A CR2032 cell in a handheld game is pushed up toward the circuit board, and this part takes current from its minus face. Measured from the board's underside above the cell's centre, that face is 17.5 mm across and lies 0.8 mm below; it may be 0.3 mm lower with a thin cell. The 20 mm can round it is the plus pole, 1.2 mm below the board, and must not be touched. The board is 1 mm thick and has a 1.6 mm hole 8.6 mm from the centre for fixing. The contact must keep its pressure through years of cell changes; two to a game make 200,000 a year.

With only 0.8 mm of height, the spring has to be a long flat leaf. It is stainless spring strip 301, 0.25 mm thick and 3 mm wide, nickel plated and made on a progressive die.

A 1 mm leg goes up through the board's hole, and a flat foot lies against the board and is soldered through a 1.5 mm hole. From there an 11 mm arm slopes down across the minus face. Its tip turns up by 15°, so a smooth bend touches the cell and not a cut edge. Leg and foot stay close to the board, clear of the can.

Bent down by 7.5°, the free arm reaches 0.25 + 11·sin 7.5° = 1.7 mm below the board, so a cell deflects it by 0.9 mm. The force is 3·E·I·δ/L³ = 3·193000·0.0039·0.9/11³ = 1.5 N, and about 1 N on a cell 0.3 mm thinner. At the arm's root the stress is 1.5·11/0.031 = 530 MPa, which spring-hard strip stands.

The part in FreeCAD (millimetres):

```python
"""Minus contact, drawn roughly as a cell presses it, with the arm 3.5° down. It is made with the arm 7.5° down.

Its origin is on the board's underside, over the middle of the cell.
"""

import math

import FreeCAD as App
import Part
from FreeCAD import Vector

LEAF_T = 0.25
LEAF_R = 1
LEG_W = 1
LEG_L = 1.4
MINUS_X, MINUS_W, MINUS_FOOT, MINUS_ARM, MINUS_TIP, MINUS_ANGLE, TIP_ANGLE = 9, 3, 3, 11, 1, 3.5, 15
NECK_L, SOLDER_HOLE = 0.5, 1.5
BEND_R = LEAF_R + LEAF_T / 2
FOOT_X = MINUS_X - BEND_R
SOLDER_X = FOOT_X - (NECK_L + MINUS_FOOT) / 2


def direction(angle):
    return Vector(math.cos(math.radians(angle)), 0, math.sin(math.radians(angle)))


def bent_strip(start, heading, runs):
    """Side view of a strip: straight runs, each with the bend (degrees, to the left) that follows it."""
    at = start
    stations = [(at, heading)]  # ends of the runs and middles of the bends
    for length, angle in runs:
        at = at + direction(heading) * length
        stations.append((at, heading))
        if angle:
            radius = math.copysign(BEND_R, angle)
            center = at + direction(heading + 90) * radius
            for turned in (heading + angle / 2, heading + angle):
                at = center - direction(turned + 90) * radius
                stations.append((at, turned))
            heading += angle

    left = [p + direction(h + 90) * (LEAF_T / 2) for p, h in stations]
    right = [p - direction(h + 90) * (LEAF_T / 2) for p, h in reversed(stations)]

    edges = []
    for points, next_point in ((left, right[0]), (right, left[0])):
        edges.append(Part.LineSegment(points[0], points[1]).toShape())
        for i in range(2, len(points), 3):
            middle, end, run_end = points[i : i + 3]
            edges.append(Part.Arc(points[i - 1], middle, end).toShape())
            edges.append(Part.LineSegment(end, run_end).toShape())
        edges.append(Part.LineSegment(points[-1], next_point).toShape())
    return Part.Face(Part.Wire(edges))


leaf = bent_strip(
    Vector(MINUS_X, -MINUS_W / 2, LEG_L),
    -90,
    [(LEG_L - LEAF_R, -90), (MINUS_FOOT, MINUS_ANGLE), (MINUS_ARM, -TIP_ANGLE), (MINUS_TIP, 0)],
).extrude(Vector(0, MINUS_W, 0))

beside_leg = [
    Part.makeBox(MINUS_W, MINUS_W, 4 * LEG_L, Vector(FOOT_X - NECK_L, y, -2 * LEG_L))
    for y in (-LEG_W / 2 - MINUS_W, LEG_W / 2)
]

# the foot is soldered through this hole
solder_hole = Part.makeCylinder(SOLDER_HOLE / 2, 2 * LEG_L, Vector(SOLDER_X, 0, -LEG_L))

result = leaf.cut(beside_leg).cut(solder_hole)
Part.show(result)
```
